Between a food mill's crank shaft and its blade sits this part, which also takes the thrust on the sieve below. Heights are from the sieve's flat peak, which is smooth from 4.2 to 12 mm radius. The shaft is a 6 mm rod, to which the part is welded; a stop on the rod will be placed to suit its upper end. The blade is 1.5 mm thick with a 15.1 mm hole, and its underside must sit 0.9 mm up, square to the shaft. It is laser welded to the part, all round on both faces. Above it lies a loose washer (16 mm outside, 8.4 mm hole, 1.6 mm thick) carrying a spring of 10 mm bore, and both need centring. Spring thrust reaches 43 N and torque 3 Nm, in hot acid food. Yearly quantity: 100,000.

Every diameter steps outward or inward from one flange, so the part can be cold headed from stainless 304 wire, pierced and reamed. At 100,000 a year that wastes far less metal than turning.

The foot is a ring from 9 to 15 mm in diameter. With the blade down, its 113 mm² carry the spring's 23 N at 0.2 MPa, and its small radius keeps the friction torque low. Inside it a 1 mm recess takes the weld to the shaft, so no bead rubs on the sieve.

A 15 mm spigot, 2.4 mm high, fills the blade's hole, and a flange of 17 mm, 2 mm thick, is the shoulder that sets the blade's height. The spigot is round, so the blade's welds carry the torque: 3 Nm is 400 N at its 7.5 mm radius. Above it an 8.2 mm sleeve centres the washer and reaches 4 mm into the spring. Overall length is 10 mm; with a bore of 6.02 mm on the 6 mm rod, that length holds the blade square before welding.

The model, in FreeCAD:

```python
"""Hub. Its foot runs on the disc; the blade sits on the spigot, and the sleeve centres washer and spring."""

from math import radians, tan
import FreeCAD as App
import Part
from FreeCAD import Vector

FOOT_WIRE = 4
BOWL_T = 0.7
DISC_T = 0.6
CONE_R = 53
PEAK_R = 13
CONE_SLOPE = 19
BLADE_T = 1.5
FLAT_R = 11
WIPE = 0.2  # the trailing edge stays so far off the disc, so the spring bears on the hub alone
HUB_D, SPIGOT_D, SLEEVE_D, HUB_T, HUB_H, HUB_HOLE = 17, 15, 8.2, 2, 10, 6.02
BEAD_D, BEAD_H = 9, 1  # a recess under the hub takes the weld to the shaft; beads are not drawn
SEAT_Z = FOOT_WIRE + BOWL_T
CONE_H = (CONE_R - PEAK_R) * tan(radians(CONE_SLOPE))
HUB_Z = SEAT_Z + CONE_H + DISC_T
BLADE_Z = SEAT_Z + DISC_T + WIPE + (CONE_R - FLAT_R) * tan(radians(CONE_SLOPE))
SPIGOT_H = BLADE_Z + BLADE_T - HUB_Z

bore, top = HUB_HOLE / 2, SPIGOT_H + HUB_T
points = [
    (bore, BEAD_H), (BEAD_D / 2, 0), (SPIGOT_D / 2, 0), (SPIGOT_D / 2, SPIGOT_H), (HUB_D / 2, SPIGOT_H),
    (HUB_D / 2, top), (SLEEVE_D / 2, top), (SLEEVE_D / 2, HUB_H), (bore, HUB_H),
]
profile = Part.makePolygon([Vector(r, 0, z) for r, z in points + points[:1]])
hub = Part.Face(profile).revolve(Vector(0, 0, 0), Vector(0, 0, 1), 360)

result = hub
Part.show(result)
```
